- Side cover of a robot's forearm; one side holds a belt drive, the other the wrist's cables.
- Datum: the wrist joint's axis on the flat rim, x toward the tool, mm.
- Rim edge: radius 41 about the datum, widening gently backward to 89 high and ending at x -228. Both sides match.
- M3 threads: (37, 0), (-123, ±40.2), (-221, ±40.2).
- Turning pulleys reach 11 above the rim.
- Between cover and rim goes a 1.5 foam gasket, to be pressed to 1.
- At most 20 above the rim outside, since the forearm works inside machines.
- Dust, oil mist, occasional knocks.
- Quantity: 1,600 a year, two per robot.

The rim is symmetrical about the forearm's axis and the same on both sides, so a single moulded cover serves left and right. ABS with a 2.5 mm wall takes the knocks.

Height follows from the pulleys. A 14 mm cover on a 1 mm gasket gap has its inside 12.5 mm above the rim, 1.5 mm clear of them, and its outside at 15 mm. The outer edge is rounded by 7 mm, so that it slides off things it brushes inside a machine.

Four screws hold the long sides and one the nose. They sit in notches open to the edge, with a 1 mm foot under each that stands on the casting and limits the gasket's squeeze. With 2° of draft on its walls and 1° in the notches, the part leaves a plain two-plate tool.

The model, in CadQuery:

```python
"""Forearm cover. The wrist joint's axis stands at x = 390; z = 0 is the cover's lower edge, 1 above the rim, and +z points outward."""

import math
import cadquery as cq

FOREARM = 390
DRAFT = 1
COVER_DRAFT = 2
SLOPE = math.tan(math.radians(DRAFT))
COVER_WALL, COVER_SEAT, NOTCH = 2.5, 3, 7.2
GASKET_GAP = 1
COVER_FOOT = 5.4
CLEAR = {2.5: 2.9, 3: 3.4, 4: 4.5, 5: 5.5, 6: 6.6, 8: 9, 10: 11}
NECK_END = 162
FORE_HALF = 45.5
FORE_TAPER = 300
FORE_CROWN = 600
FORE_NOSE = 42
FORE_SIDE = 50
FORE_COVER = 65
FORE_SCREWS = [(169, 40.2), (169, -40.2), (267, 40.2), (267, -40.2), (FOREARM + 37, 0)]
FORE_NOTCHES = [(0, 1), (0, -1), (0, 1), (0, -1), (1, 0)]


def forearm_cover_profile(inset=0):
    side = FORE_SIDE * SLOPE + inset
    back, half, corner = NECK_END + 1 + inset, FORE_HALF - side, 8.5 - inset
    drop, run = FORE_CROWN - FORE_HALF, FOREARM - FORE_TAPER
    crown, nose = FORE_CROWN - side, FORE_NOSE - side
    # the straight flank between crown and nose leans inward by this angle
    lean = math.atan2(run, drop) - math.acos((FORE_CROWN - FORE_NOSE) / math.hypot(run, drop))
    crown_x, crown_y = FORE_TAPER + crown * math.sin(lean), crown * math.cos(lean) - drop
    nose_x, nose_y = FOREARM + nose * math.sin(lean), nose * math.cos(lean)
    return (
        cq.Workplane("XY")
        .moveTo(back + corner, -half)
        .lineTo(FORE_TAPER, -half)
        .tangentArcPoint((crown_x, -crown_y), relative=False)
        .lineTo(nose_x, -nose_y)
        .threePointArc((FOREARM + nose, 0), (nose_x, nose_y))
        .lineTo(crown_x, crown_y)
        .tangentArcPoint((FORE_TAPER, half), relative=False)
        .lineTo(back + corner, half)
        .tangentArcPoint((back, half - corner), relative=False)
        .lineTo(back, corner - half)
        .tangentArcPoint((back + corner, -half), relative=False)
        .close()
    )


def notch(spot, outward, width, start, end):
    """A slot from the screw out past the cover's edge, widening upward by the draft."""
    middle = (spot[0] + 6 * outward[0], spot[1] + 6 * outward[1], start)
    return (
        cq.Workplane("XY", origin=middle)
        .slot2D(12 + width, width, 90 if outward[1] else 0)
        .extrude(end - start, taper=-DRAFT)
    )


def make_forearm_cover():
    height, edge = FORE_COVER - FORE_SIDE - GASKET_GAP, 7
    outer = (
        forearm_cover_profile()
        .extrude(height, taper=COVER_DRAFT)
        .faces(">Z").edges().fillet(edge)
    )
    room = (
        forearm_cover_profile(COVER_WALL)
        .extrude(height - COVER_WALL, taper=COVER_DRAFT)
        .faces(">Z").edges().fillet(edge - COVER_WALL)
    )
    for spot, outward in zip(FORE_SCREWS, FORE_NOTCHES):
        outer = outer.cut(notch(spot, outward, NOTCH, COVER_SEAT, height + 1))
        # What the core leaves standing behind the notches.
        room = room.cut(notch(spot, outward, NOTCH + 2 * COVER_WALL - 1, -1, height + 1))

    # The screws draw these onto the casting, which sets the gasket's squeeze.
    screws = cq.Workplane("XY", origin=(0, 0, -GASKET_GAP)).pushPoints(FORE_SCREWS)
    feet = screws.circle(COVER_FOOT / 2).extrude(GASKET_GAP)
    screw_pins = screws.circle(CLEAR[3] / 2).extrude(GASKET_GAP + COVER_SEAT)
    return outer.cut(room).union(feet).cut(screw_pins)


result = make_forearm_cover()
```
